- Keeps a plastic float from sliding along an anodised aluminium pole, 44.45 mm across.
- Can be fixed anywhere on the pole, and loosened with one key.
- It bears on the float's flat side, round a tunnel mouth whose rounded edge ends 29.6 mm from the pole's axis. On some poles the mouth is a slot, 12 mm longer fore and aft.
- Below the pole the side is flat to 50 mm from the axis.
- Push along the pole: up to 1.1 kN.
- The pole must not be drilled or scored.
- Salt water and sun. 80 a year.

A ring that clamps by friction can sit anywhere and leaves the pole whole. This one is milled from 6061 plate and anodised like the pole, so the two metals match in sea water.

It is 62 mm across and 16 mm wide, bored to 44.5 mm with broken edges. A 2 mm slit runs through a lug on one side, and a single M6 screw closes it. Counted simply as two jaws, 5 kN of screw pull holds 2 × 5 × 0.15 = 1.5 kN, more than the 1.1 kN asked.

The round rim reaches only 1.4 mm past the tunnel's rounded mouth, and misses it at the ends of a slot. So the lug does most of the bearing. It is 22 mm wide, reaches 45 mm from the axis, and is fitted pointing down, onto the flat of the float's side. The load is off centre there, which I accept for a one-screw part.

CAD program (CadQuery, mm):

```python
"""Collar."""

import cadquery as cq

EDGE = 0.5  # broken edges
CLEAR = {3: 3.4, 4: 4.5, 5: 5.5, 6: 6.6, 8: 9}  # screw holes
POLE_D = 44.45
COLLAR_D, COLLAR_W, COLLAR_LUG, COLLAR_LUG_W, COLLAR_SCREW, COLLAR_FILLET = 62, 16, 14, 22, 6.5, 4  # lug and screw from the rim
SLIT, CLAMP_PLAY = 2, 0.05


def collar_plan(d):
    length = d / 2 + COLLAR_LUG
    return (
        cq.Sketch()
        .circle(d / 2)
        .push([(-length / 2, 0)])
        .rect(length, COLLAR_LUG_W)
        .reset()
        .clean()
        .vertices(cq.selectors.BoxSelector((-length - 1, -d, -1), (-1, d, 1)))
        .fillet(COLLAR_FILLET)
    )


d = COLLAR_D
tube_d = POLE_D

screw = (-d / 2 - COLLAR_SCREW, 0, COLLAR_W / 2)
ring = (
    cq.Workplane("XY")
    .placeSketch(collar_plan(d))
    .extrude(COLLAR_W)
    .faces(">Z")
    .workplane(origin=(0, 0, 0))
    .hole(tube_d + CLAMP_PLAY)
    .edges(cq.selectors.RadiusNthSelector(1))
    .chamfer(EDGE)
)
ring = ring.cut(cq.Workplane("XZ", origin=screw).circle(CLEAR[6] / 2).extrude(-COLLAR_LUG_W))
ring = ring.cut(cq.Workplane("XZ", origin=screw).circle(6 / 2).extrude(COLLAR_LUG_W))
ring = ring.cut(
    cq.Workplane("XY", origin=(-d, 0, 0)).box(d, SLIT, COLLAR_W, centered=(False, True, False))
)

result = ring
```
